- One of three radial pins in a lid's knob that run in spiral grooves on a centrifuge hub and hold the lid down.
- Datum: the knob's axis; all radii from it.
- Knob: aluminium neck, inside radius 15, outside 19.95; each pin's hole is 5 wide, counterbored 6.5 wide down to radius 18.8.
- Lid: its bore, radius 20, turns round the neck and covers the pin's outer end.
- Hub: hardened groove, root radius 12.5, ribs to radius 14.975, 4.15 wide along the axis, climbing 18 a turn.
- Load: up to 650 N along the knob's axis, on the part in the groove.
- Slides through 90° at each locking, greased, for 20,000 runs.
- Must not move inward or turn loose; 13,100 rpm throws it outward.
- Detergent, ethanol, 121 °C.
- 3,000 a year.

Hardened 420 stainless matches the groove it slides in. The groove climbs at about 12°, so square to its flanks it is 4.15 × cos 12° = 4.06 mm wide. The 3.5 mm nose runs with 0.56 mm of play and ends at radius 12.8, which clears the root by 0.3. The load acts about 1.1 mm from the nose's root, so the bending stress is 650 × 1.1 / 4.2 = 170 MPa, which is low for this steel.

The aluminium round it is the softer partner, so the shank is thicker, 5 mm, and ground 0.015 over for a press fit. A head 6.3 mm wide and 0.8 thick stops the pin at its depth and keeps it from creeping inward. The head's outer face lies at radius 19.6, inside the lid's bore, which then keeps the pin from flying out.

The pin is turned in one piece from bar, hardened, and only its shank is ground.

The model, in CadQuery:

```python
"""Locking pin. Z is the pin's own axis: 0 is the head's outer face, at radius 19.6 in the knob, and +Z points at the knob's axis."""

import cadquery as cq

PIN_D = 3.5
PIN_L = 6.8
PIN_TIP = 0.2
SHANK_D, SHANK_L, PIN_PRESS, PIN_HEAD_D, PIN_HEAD_H = 5, 3.7, 0.015, 6.3, 0.8
SHANK_R, SHANK_END = (SHANK_D + PIN_PRESS) / 2, PIN_HEAD_H + SHANK_L
PIN_OUTSIDE = [(PIN_D / 2 - PIN_TIP, PIN_L), (PIN_D / 2, PIN_L - PIN_TIP), (PIN_D / 2, SHANK_END), (SHANK_R - PIN_TIP, SHANK_END),
               (SHANK_R, SHANK_END - PIN_TIP), (SHANK_R, PIN_HEAD_H), (PIN_HEAD_D / 2, PIN_HEAD_H), (PIN_HEAD_D / 2, 0)]
corners = [(0, PIN_L), *PIN_OUTSIDE, (0, 0)]

result = cq.Workplane("XZ").polyline(corners).close().revolve(360, (0, 0, 0), (0, 1, 0))
```
